Air has to be drawn up through a drone's outrunner motor and thrown clear by a part that sits on the spinning bell. The bell's flat top is 152 mm across, with windows between radii of 30 and 67 mm and three M3 threads on a 116 mm circle. Its hub, 48 mm across, rises 17 mm through the middle to the blade clamp. The clamp's two nuts hang at a radius of 50 mm, down to 10.8 mm above the bell's top. Everything turns together at up to 2,300 rpm, in either direction depending on the motor. Rain and spray fall on it from above. The motor runs hot. The yearly need is 800.

The part is a shallow radial fan with a closed roof. Twelve thin vanes under a shell suit a mould, and glass-filled PA6 stays stiff on a hot motor.

The vanes are straight and radial, so the same piece works in both directions of rotation. They run from a radius of 35 mm out to the rim, over the bell's windows.

The cover is 178 mm across, wider than the bell. Between the bell's edge at 76 mm and the rim's inside at 87 mm the air leaves downward through an 11 mm ring, and rain can't fall in there. Height is 10 mm at the middle and falls toward the rim, which clears the nuts.

The wall is 1.8 mm. A 50 mm hole passes the hub. The three M3 screws sit in wells on 3 mm floors, so their heads lie below the roof.

The part in build123d (millimetres):

```python
"""Cooling cover. A radial fan on the bell: it draws air up through the stator and throws it out under its rim."""

import math
from collections import namedtuple
from build123d import *

BELL_TOP = 118
BELL_WEB = 3
HUB_D = 48
FAN_D, FAN_H, FAN_WALL, FAN_PCD, FAN_VANES = 178, 10, 1.8, 116, 12
PITCH = {3: 0.5, 4: 0.7, 5: 0.8, 6: 1, 8: 1.25, 10: 1, 12: 1.5}
CLEAR = {3: 3.4, 4: 4.5, 5: 5.5, 6: 6.6, 8: 9}
DOWN = (0, 0, -1)
ON = (Align.CENTER, Align.CENTER, Align.MIN)
Drilling = namedtuple("Drilling", "at way d deep kind blind")


def plain(d, at, way, deep, blind=False):
    return Drilling(Vector(at), Vector(way).normalized(), d, deep, "plain", blind)


def tapped(d, at, way, deep, blind=True):
    return plain(d, at, way, deep, blind)._replace(kind="tapped")


def drill(holes):
    """Cuts holes into the part being built. A blind thread has three pitches of core hole below it."""
    for hole in holes:
        with Locations(Plane(hole.at, z_dir=hole.way)):
            Cylinder(hole.d / 2, hole.deep, align=ON, mode=Mode.SUBTRACT)
            if hole.kind == "tapped" and hole.blind:
                Cylinder(core_drill(hole.d) / 2, hole.deep + 3 * PITCH[hole.d], align=ON, mode=Mode.SUBTRACT)


def core_drill(d):
    return round(d - PITCH[d] + 0.01, 1)


def polar(r, degrees):
    return r * math.cos(math.radians(degrees)), r * math.sin(math.radians(degrees))


def outline(points, radius=0):
    """A face through these points, given either way round."""
    points = [Vector(p) for p in points]
    turn = sum(a.cross(b).Z for a, b in zip(points, points[1:] + points[:1]))
    with BuildSketch() as sketch:
        Polygon(*(points if turn > 0 else points[::-1]), align=None)
        if radius:
            fillet(sketch.vertices(), radius)
    return sketch.face()


def turned(profile):
    """Revolves a profile of (radius, z) about z, in the part being built."""
    revolve(Plane.XZ * outline(profile), Axis.Z)


BELL_FAN_HOLES = [tapped(3, (*polar(FAN_PCD / 2, 120 * k), BELL_TOP), DOWN, BELL_WEB, False) for k in range(3)]
FAN_SEAT = 3
FAN_HOLES = [plain(CLEAR[3], (h.at.X, h.at.Y, FAN_SEAT), DOWN, FAN_SEAT) for h in BELL_FAN_HOLES]


def fan_form():
    r = FAN_D / 2
    with BuildPart() as form:
        turned([(0, 0), (r, 0), (r - 0.3, 4.5), (r - 2, 6), (r - 20, FAN_H - 1), (HUB_D / 2 + 8, FAN_H), (0, FAN_H)])
        with Locations(*[h.at for h in FAN_HOLES]):
            Cone(3.4, 3.7, FAN_H, align=ON, mode=Mode.SUBTRACT)
    return form.part


r, w = FAN_D / 2, FAN_WALL
with BuildPart() as room:
    turned([(0, 0), (r - w, 0), (r - w - 0.3, 3.6), (r - 3, 6 - w), (r - 20, FAN_H - 1 - w), (HUB_D / 2 + 8, FAN_H - w), (HUB_D / 2 + 1.2, FAN_H - w), (HUB_D / 2 + 1, FAN_H), (0, FAN_H)])
    with BuildSketch(Plane.XY):
        with PolarLocations(0.7 * r, FAN_VANES, 15):
            Rectangle(0.62 * r, 1)
    extrude(amount=FAN_H, taper=-1, mode=Mode.SUBTRACT)
    with Locations(*[(h.at.X, h.at.Y) for h in FAN_HOLES]):
        Cone(5, 5.4, FAN_H, align=ON, mode=Mode.SUBTRACT)
with BuildPart() as cover:
    add(fan_form())
    add(room.part, mode=Mode.SUBTRACT)
    drill(FAN_HOLES)

result = cover.part
```
